Upper stop of a lift, fixed to the right side of its column. Heights count from the stop face, sideways distances from the column's side face, depth from its centre line.

- Carries an M20 × 1.5 shock absorber, 73 mm long, pointing down, 21 mm out on the centre line. Its body starts at height 1. Collar and two nuts below the part take 38 mm, and the absorber is reset by 5 mm up or down.
- Stop force: 2,050 N upward.
- Carries a lock with an M18 × 1.5 neck, 32 mm long, screwed in from behind, 15 mm out at height 154. Its bolt holds 660 N.
- The column offers a pocket 32 wide, 12.1 high and 3.5 mm deep, corners R3, centred at height 81, and M6 threads at heights 100 and 128.
- The carriage passes 20 mm in front of the centre line; a cable slot needs the space from 19 mm behind it.
- 20 a year.

With 2,050 N upward, two M6 screws shouldn't hold this part by friction alone. I mill it from one bar of 6061 with a lug, 26 × 12 × 3 mm, that fits the column's pocket. The lug bears with 2,050 / (26 × 3) = 26 MPa.

The absorber sits about 22 mm outside the lug, so the force also turns the block: its top is pressed to the column and its bottom pulled away. The block is 124 mm high, and its upper end is the pivot. The lower screw, 70 mm below it, then takes about 480 N.

The body is 32 mm deep, which leaves 4 mm to the carriage and suits the lock's neck. At 36 mm wide it keeps 5 mm of wall outside the M20 thread. Its underside lies at height 46: the 38 mm of collar and nuts, plus 8 mm for resetting. The thread is 36 mm deep and holds 28 mm of the absorber. The lock's thread passes through above the screws.

The part in CadQuery (millimetres):

```python
"""Damper bracket. z = 0 is its underside, at height 46; x = 0 is the column's centre, so that the column's side face is at x = 50; the front is toward -y."""

import cadquery as cq

PITCH = 1.5
CLEARANCE = {3: 3.4, 4: 4.5, 5: 5.5, 6: 6.6, 8: 9, 10: 11}
COUNTERBORE = {3: 6, 4: 8, 5: 10, 6: 11, 8: 15, 10: 18}
barrel_w = 100
half = barrel_w / 2
carriage_z = 992
carriage_l = 308
gib_screw_x = 65
damper_x = 71
damper_d = 20
top_stop_z = carriage_z - carriage_l / 2
post_thread = 36
shelf_z, bracket_w, bracket_h, bracket_t, bracket_screw_zs = top_stop_z + 46, 32, 124, 36, (54, 82)
lug_z, lug_w, lug_h, lug_t = 35, 26, 12, 3  # the lug, which keys the part into the column's pocket
lock_thread = 18

piece = (
    cq.Workplane("XY", origin=(half, 0, 0))
    .box(bracket_t, bracket_w, bracket_h, centered=(False, True, False))
)
lug = (
    cq.Workplane("XY", origin=(half - lug_t, 0, lug_z))
    .box(lug_t, lug_w, lug_h, centered=(False, True, True))
)
piece = piece.union(lug)

# damper: the thread, and the tap drill that goes three pitches deeper
damper = cq.Workplane("XY", origin=(damper_x, 0, 0))
piece = (
    piece
    .copyWorkplane(damper).circle(damper_d / 2).cutBlind(post_thread)
    .copyWorkplane(damper).circle((damper_d - PITCH) / 2).cutBlind(post_thread + 3 * PITCH)
)

# lock
piece = (
    piece
    .copyWorkplane(cq.Workplane("XZ", origin=(gib_screw_x, bracket_w / 2, carriage_z - shelf_z)))
    .circle(lock_thread / 2)
    .cutBlind(bracket_w)
)

# screw
piece = (
    piece
    .copyWorkplane(cq.Workplane("YZ", origin=(half + bracket_t, 0, 0)))
    .pushPoints([(0, z) for z in bracket_screw_zs])
    .cboreHole(CLEARANCE[6], COUNTERBORE[6], 6, depth=bracket_t)
)

result = piece
```
